Design the joint between a loader's turning block and the beam that carries its sliding arm. Take the swing axis as datum, x across and y to the rear. The block below has a flat top 140 mm square, with M6 threads at x ±55, y -42, 0 and 42, and 6 mm dowels at (55, 21) and (-55, -21). The beam above is 62 mm wide, with M6 threads in its underside at x ±23.5, y -150, -100, -40 and 45.

To the left of the beam a flat sheet tray lies on the same surface from x -34 outwards, and needs M4 threads at x -56, y -150, -90 and 28. The drive swings the arm with up to 304 N m. Yearly need: 150.

The beam's threads reach far in front of the block, so the plate runs from y -170 to 70, 240 mm in all, at the block's own width of 140 mm.

Screws come from both sides. Those into the block sit under the tray on the left, and some of those into the beam sit over the block, so those heads have to be sunk, and the rest are made alike. A 12 mm thickness takes 6.5 mm counterbores and leaves 5.5 mm under the heads. The plate goes on the beam first, and then both go on the block.

The clamping of eight M6 screws passes the swing torque to the beam, and the dowels carry it from the block. They lie 59 mm from the axis, so each sees 304 / (2 × 0.059) = 2.6 kN, or 91 MPa in shear.

Aluminium 6061-T6 plate is laser-cut, then drilled, reamed, tapped M4 for the tray and counterbored from both faces. It is then tumbled and anodised.

The model, in build123d:

```python
"""Slide plate."""

from collections import namedtuple
from build123d import *

UP = Vector(0, 0, 1)
DOWN = Vector(0, 0, -1)
SIDES = (1, -1)
BLOCK_W = 140
BLOCK_R = 10
SLIDE_PLATE_T = 12
SLIDE_PLATE_FRONT = -170
PITCH = {3: 0.5, 4: 0.7, 5: 0.8, 6: 1, 8: 1.25, 10: 1.5, 12: 1.75, 16: 2}
CLEARANCE = {3: 3.4, 4: 4.5, 5: 5.5, 6: 6.6, 8: 9, 10: 11, 12: 13.5}
COUNTERBORE = {3: 6, 4: 7.5, 5: 9, 6: 11, 8: 14, 10: 18}
CLINCH_HOLE = {3: 4.2, 4: 5.4}
RIVET_HOLE = {3: 5, 4: 6, 5: 7}
Holes = namedtuple("Holes", "kind d way depth points sink pitch", defaults=(0, 0))


def tapped_through(m, way, depth, points, pitch=None):
    return Holes("tapped through", m, way, depth, points, 0, pitch or PITCH[m])


def clear(m, way, depth, points, sink=0):
    """Through holes for screws of size m, counterbored by sink."""
    return Holes("clear", m, way, depth, points, sink)


def reamed(d, way, depth, points):
    return Holes("reamed", d, way, depth, points)


def hole_size(h):
    return {"clear": CLEARANCE, "countersunk": CLEARANCE, "clinched": CLINCH_HOLE, "riveted": RIVET_HOLE}.get(h.kind, {}).get(h.d, h.d)


def countersink(h):
    return 2.24 * h.d if h.kind == "countersunk" else hole_size(h) + 1 if h.kind == "riveted" else 0


def level(points, z):
    return [(p[0], p[1], z) for p in points]


def frame(origin, z, x=None):
    return Location(Plane(origin=origin, x_dir=x, z_dir=z))


def rods(d, way, length, points, mode=Mode.ADD):
    with Locations(*[frame(p, way) for p in points]):
        Cylinder(d / 2, length, align=(Align.CENTER, Align.CENTER, Align.MIN), mode=mode)


def outline(points, plane=Plane.XY):
    """A sketch through the points (x, y) or (x, y, corner radius)."""
    with BuildSketch(plane) as shape:
        Polygon(*[p[:2] for p in points], align=None)
        for p in points:
            if len(p) > 2 and p[2]:
                fillet(shape.vertices().sort_by_distance(p[:2])[0], p[2])
    return shape.sketch


def rectangle(x0, x1, y0, y1, r=0):
    return [(x0, y0, r), (x1, y0, r), (x1, y1, r), (x0, y1, r)]


def slab(points, z0, z1, mode=Mode.ADD, plane=Plane.XY):
    extrude(outline(points, plane.offset(z0)), amount=z1 - z0, dir=plane.z_dir, mode=mode)


def drill(holes):
    for h in holes.values():
        rods(hole_size(h), h.way, h.depth, h.points, Mode.SUBTRACT)
        if h.kind == "tapped":  # the tap drill goes three pitches further
            rods(h.d - h.pitch, h.way, h.depth + 3 * h.pitch, h.points, Mode.SUBTRACT)
        if h.sink:
            rods(COUNTERBORE[h.d], h.way, h.sink, h.points, Mode.SUBTRACT)
        if countersink(h):
            with Locations(*[frame(p, h.way) for p in h.points]):
                Cone(countersink(h) / 2, h.d / 2, (countersink(h) - h.d) / 2, align=(Align.CENTER, Align.CENTER, Align.MIN), mode=Mode.SUBTRACT)


SLIDE_BOLTS, SLIDE_DOWELS = [(s * 55, y) for s in SIDES for y in (-42, 0, 42)], [(s * 55, s * 21) for s in SIDES]
BEAM_BOLTS, TRAY_SCREWS = [(s * 23.5, y) for s in SIDES for y in (-150, -100, -40, 45)], [(-56, y) for y in (-150, -90, 28)]
SLIDE_PLATE_HOLES = {
    "block": clear(6, DOWN, SLIDE_PLATE_T, level(SLIDE_BOLTS, SLIDE_PLATE_T), sink=6.5),
    "dowels": reamed(6.05, DOWN, SLIDE_PLATE_T, level(SLIDE_DOWELS, SLIDE_PLATE_T)),
    "beam": clear(6, UP, SLIDE_PLATE_T, level(BEAM_BOLTS, 0), sink=6.5),
    "tray": tapped_through(4, DOWN, SLIDE_PLATE_T, level(TRAY_SCREWS, SLIDE_PLATE_T))}
SLIDE_OUTLINE = rectangle(-BLOCK_W / 2, BLOCK_W / 2, SLIDE_PLATE_FRONT, BLOCK_W / 2, BLOCK_R)

with BuildPart() as plate:
    slab(SLIDE_OUTLINE, 0, SLIDE_PLATE_T)
    drill(SLIDE_PLATE_HOLES)

result = plate.part
```
